Design the piece that carries a servo motor's rear bearing and its encoder. Datum: front joint face on the shaft axis, z rearward, angles from +x.

- Front: housing bore 52 mm, 2.7 deep; the face closes an O-ring.
- Rear, z = 5: cover bore 54 mm, 4 deep, sealed by a 1 mm cord O-ring.
- Bearing 26 × 8 mm, rear face at z = 4, under a plate with M2.5 screws at radius 16.7 (30°, 150°, 270°).
- Encoder support at z = 3.8: foot 44.2 mm across, 1.4 mm peg at (−21, 0), M2.5 at radius 17.8 (90°, 210°, 330°).
- Every 90°: M3 bolts from (26.3, 16), heads 5.5 × 3 mm, under the cover; M2.5 cover screws from (26.3, −15).
- 2 mm dowel, held here, at (−27.8, −10.3).
- Leads between radii 16.5 and 22, z below −1.8; resin below −6.8; an earth screw's head, 5.6 mm across at radius 21 (70°), below −0.1.
- Outline 60 mm square, clear of 9 mm circles at (±24.75, ±24.75).

Bearing load: 117 N across, 161 N rearward. 110 °C. 60,000 yearly.

So many seats and screw points in a thin piece suit die-casting in A380, turned on both sides afterwards.

The rim is only 5 mm thick, yet the bearing is 8 mm wide. A boss therefore reaches forward from a 3 mm web, 30 mm across at its tip, inside the ring of leads. It ends at z = −5.5, clear of the resin. The seat runs from z = −4 to 3.8, so the outer ring stands 0.2 mm proud and the plate bears on it alone.

Six small bosses on the front of the web give the M2.5 screws 5.5 mm of metal, where the web alone offers 3.

The tie bolts' heads sit in corner notches at z = 1.5. Their tops reach 4.5, so the cover closes over them. Short spigots centre both neighbours, and the rear one has a 0.75 mm groove that squeezes the cord by a quarter.

The part in CadQuery (millimetres):

```python
"""Rear bracket."""

import math
import cadquery as cq

SQUARE = 60
FLANGE_L = 10
FRAME_L = 50.5
HOUSING_L = 9.5
BRACKET_L = 5
FRAME_Z = FLANGE_L
HOUSING_Z = FRAME_Z + FRAME_L
BRACKET_Z = HOUSING_Z + HOUSING_L
CHANNEL, CHANNEL_R, EDGE_R = 20, 4.75, 1.5  # a channel's walls from the middle, its root radius, its edges
DRAFT, CORE_DRAFT, PIN_DRAFT = 1, 3, 2.5
STOCK = 0.4  # on cast faces that are machined
CAST_R, ROOT_R = 1, 0.5  # inside corners of castings
LEAD_IN = 0.4
FAR = 45  # a radius beyond every corner
TIE_AT = (26.3, 16)
TIE_HOLE = 3.4
TIE_SEAT, TIE_NOTCH = 1.5, (23, 12.6)  # the bracket under a head, and the inner corner of its notch
COVER_SCREW_AT = (26.3, -15)
NOTCH_R = 3
SCREW_D = 2.5
SPIGOT_D, SPIGOT_L, SPIGOT_PLAY = 54, 3.5, 0.03
GROOVE_AT = 1
GROOVE_W = 1.4
GROOVE_DEPTH = 0.75
SHORT_SPIGOT_D, SHORT_SPIGOT_L = 52, 2.5
DOWEL_AT = (-27.8, -10.3)
DOWEL_D = 2
REAR_BEARING = (10, 26, 8, 15.1)
BONDED_SEAT = 0.02
BEARING_NIP = 0.2  # the rear outer ring stands so far out of its seat, and the retainer bears on it alone
BRACKET_FLOOR, BRACKET_WEB_T, BRACKET_RIM_R = 3.8, 3, 24.2
REAR_BOSS_D, REAR_LIP_T, REAR_LIP_D = 30, 1.5, 22
SUPPORT_Z = BRACKET_Z + BRACKET_FLOOR
ENCODER_Z = SUPPORT_Z + BEARING_NIP
REAR_BEARING_Z = ENCODER_Z - REAR_BEARING[2]
SCREW_BOSS_D, SCREW_BOSS_H = 6, 2.5
RETAINER_SCREW_R = 16.7
RETAINER_SCREW_ANGLE = 30
SUPPORT_D = 44.4
PEG_AT = (-21, 0)
PEG_HOLE = 1.6
BOARD_SCREW_R = 17.8
BOARD_SCREW_ANGLE = 90


def polar(radius, angle):
    return radius * math.cos(math.radians(angle)), radius * math.sin(math.radians(angle))


def around(point, count):
    """A point, repeated evenly round the axis."""
    radius, angle = math.hypot(*point), math.degrees(math.atan2(point[1], point[0]))
    return [polar(radius, angle + 360 * k / count) for k in range(count)]


def slope(angle):
    return math.tan(math.radians(angle))


TIE_BOLTS = around(TIE_AT, 4)
COVER_SCREWS = around(COVER_SCREW_AT, 4)
RETAINER_SCREWS = around(polar(RETAINER_SCREW_R, RETAINER_SCREW_ANGLE), 3)
BOARD_SCREWS = around(polar(BOARD_SCREW_R, BOARD_SCREW_ANGLE), 3)


def revolved(points, radius=0, corners=()):
    """Half a section through the axis, revolved, with some of its corners rounded."""
    section = cq.Sketch().polygon([*points, points[0]])
    for r, z in corners:
        section = section.reset().vertices(cq.selectors.NearestToPointSelector((r, z, 0))).fillet(radius)
    return cq.Workplane("XZ").placeSketch(section.reset()).revolve(360, (0, 0, 0), (0, 1, 0))


def cut_away(profile, z):
    """What a tool takes off between a profile and the level z."""
    return revolved([*profile, (profile[-1][0], z), (profile[0][0], z)])


def tapered(outline, start, end, angle):
    """An outline at the level start, drawn to the level end and narrowing on the way."""
    inset = abs(end - start) * slope(angle)
    far_end = outline(inset).moved(cq.Location(cq.Vector(0, 0, end - start)))
    return cq.Workplane("XY", origin=(0, 0, start)).placeSketch(outline(0), far_end).loft(ruled=True)


def at_points(shape, points):
    """Copies of a shape at those points."""
    return cq.Workplane("XY").pushPoints(points).eachpoint(lambda loc: shape.val().moved(loc))


def core_pins(points, small_d, tip, root):
    """Cast holes, small_d across at the level tip and widening toward the level root."""
    large = small_d / 2 + abs(root - tip) * slope(PIN_DRAFT)
    return at_points(revolved([(0, tip), (small_d / 2, tip), (large, root), (0, root)]), points)


def spigot(d, face, way, length=SPIGOT_L):
    """The profile of a joint face and its spigot, which stands toward way (1 or -1)."""
    r = (d - SPIGOT_PLAY) / 2
    return [(FAR, face), (r, face), (r, face + way * (length - LEAD_IN)), (r - LEAD_IN, face + way * length), (d / 2 - 4, face + way * length)]


def seal_groove(d, face, way):
    """A spigot's O-ring groove."""
    near, far = face + way * GROOVE_AT, face + way * (GROOVE_AT + GROOVE_W)
    return revolved([(d / 2 - GROOVE_DEPTH, near), (d / 2, near), (d / 2, far), (d / 2 - GROOVE_DEPTH, far)])


def tie_notch(inset):
    """An opening that runs out through the body's corner, from its rounded inner corner."""
    x, y = TIE_NOTCH
    return (
        cq.Sketch()
        .push([(x + 8, y + 8)])
        .rect(16 - 2 * inset, 16 - 2 * inset)
        .reset()
        .vertices()
        .fillet(NOTCH_R - inset)
        .reset()
    )


def body_outline(inset):
    """The square with a channel along each corner, all its walls moved in by inset."""
    s, c = SQUARE / 2 - inset, CHANNEL - inset
    return (
        cq.Sketch()
        .polygon([
            (s, -c), (s, c), (c, c), (c, s), (-c, s), (-c, c), (-s, c),
            (-s, -c), (-c, -c), (-c, -s), (c, -s), (c, -c), (s, -c)])
        .vertices(">X or <X or >Y or <Y")
        .fillet(EDGE_R - inset)
        .reset()
        .vertices(cq.selectors.BoxSelector((-c - 1, -c - 1, -1), (c + 1, c + 1, 1)))
        .fillet(CHANNEL_R + inset)
        .reset()
    )


REAR_SEAT_R, REAR_SEAT_FLOOR = (REAR_BEARING[1] + BONDED_SEAT) / 2, REAR_BEARING_Z - BRACKET_Z
REAR_BOSS_END, BRACKET_WEB = REAR_SEAT_FLOOR - REAR_LIP_T, BRACKET_FLOOR - BRACKET_WEB_T
BRACKET_FRONT = spigot(SHORT_SPIGOT_D, 0, -1, SHORT_SPIGOT_L)
BRACKET_REAR = spigot(SPIGOT_D, BRACKET_L, 1)
BRACKET_BORE = [(SUPPORT_D / 2 + LEAD_IN, BRACKET_L), (SUPPORT_D / 2, BRACKET_L - LEAD_IN), (SUPPORT_D / 2, BRACKET_FLOOR), (REAR_SEAT_R + LEAD_IN, BRACKET_FLOOR), (REAR_SEAT_R, BRACKET_FLOOR - LEAD_IN),
                (REAR_SEAT_R, REAR_SEAT_FLOOR), (REAR_LIP_D / 2, REAR_SEAT_FLOOR), (REAR_LIP_D / 2, REAR_BOSS_END - 0.5)]


def bracket_casting():
    back, rear_tip, front_tip = BRACKET_L + STOCK, BRACKET_L + SPIGOT_L + STOCK, -SHORT_SPIGOT_L - STOCK
    root, top = SCREW_BOSS_D / 2, BRACKET_WEB - SCREW_BOSS_H
    boss = revolved(
        [(0, top), (root - SCREW_BOSS_H * slope(2 * CORE_DRAFT), top), (root, BRACKET_WEB), (root + CAST_R, BRACKET_WEB), (0, BRACKET_FLOOR)],
        ROOT_R, [(root, BRACKET_WEB)])
    casting = tapered(body_outline, -STOCK, back, 2 * DRAFT)
    notch = tapered(tie_notch, back, TIE_SEAT, 2 * DRAFT)
    for k in range(4):
        casting = casting.cut(notch.rotate((0, 0, 0), (0, 0, 1), 90 * k))
    # the dished middle: two spigots, the web and the bearing boss
    casting = casting.cut(cq.Workplane("XY").circle(BRACKET_RIM_R + 1).extrude(2 * BRACKET_L, both=True))
    dish = revolved([
        (SHORT_SPIGOT_D / 2 + STOCK + 0.1, -STOCK), (SHORT_SPIGOT_D / 2 + STOCK - 0.1, front_tip), (BRACKET_RIM_R + 0.25, front_tip), (BRACKET_RIM_R, BRACKET_WEB),
        (REAR_BOSS_D / 2 + 0.35, BRACKET_WEB), (REAR_BOSS_D / 2, REAR_BOSS_END), (REAR_LIP_D / 2 - 0.5, REAR_BOSS_END), (REAR_LIP_D / 2 - 0.3, REAR_SEAT_FLOOR + STOCK),
        (REAR_SEAT_R - 0.7, REAR_SEAT_FLOOR + STOCK), (REAR_SEAT_R - 0.25, BRACKET_FLOOR + STOCK), (SUPPORT_D / 2 - STOCK, BRACKET_FLOOR + STOCK), (SUPPORT_D / 2 - 0.3, BRACKET_L),
        (BRACKET_RIM_R, BRACKET_L), (BRACKET_RIM_R + 0.3, rear_tip), (SPIGOT_D / 2 + STOCK - 0.1, rear_tip), (SPIGOT_D / 2 + STOCK, back), (SHORT_SPIGOT_D / 2, back)],
        CAST_R, [(BRACKET_RIM_R, BRACKET_WEB), (REAR_BOSS_D / 2 + 0.35, BRACKET_WEB), (BRACKET_RIM_R, BRACKET_L)])
    return (
        casting.union(dish)
        .union(at_points(boss, [*RETAINER_SCREWS, *BOARD_SCREWS]))
        .cut(core_pins(TIE_BOLTS, TIE_HOLE, -STOCK, TIE_SEAT))
    )


bracket = (
    bracket_casting()
    .cut(cut_away(BRACKET_FRONT, -2 * BRACKET_L))
    .cut(cut_away(BRACKET_REAR, 2 * BRACKET_L))
    .cut(seal_groove(SPIGOT_D, BRACKET_L, 1))
    .cut(revolved([(0, BRACKET_L), *BRACKET_BORE, (0, BRACKET_BORE[-1][1])]))
    .copyWorkplane(cq.Workplane("XY", origin=(0, 0, 2 * BRACKET_L)))
    .pushPoints([*COVER_SCREWS, *RETAINER_SCREWS, *BOARD_SCREWS])
    .hole(SCREW_D)
    .pushPoints([PEG_AT])
    .hole(PEG_HOLE)
    .pushPoints([DOWEL_AT])
    .hole(DOWEL_D)
)

result = bracket
```
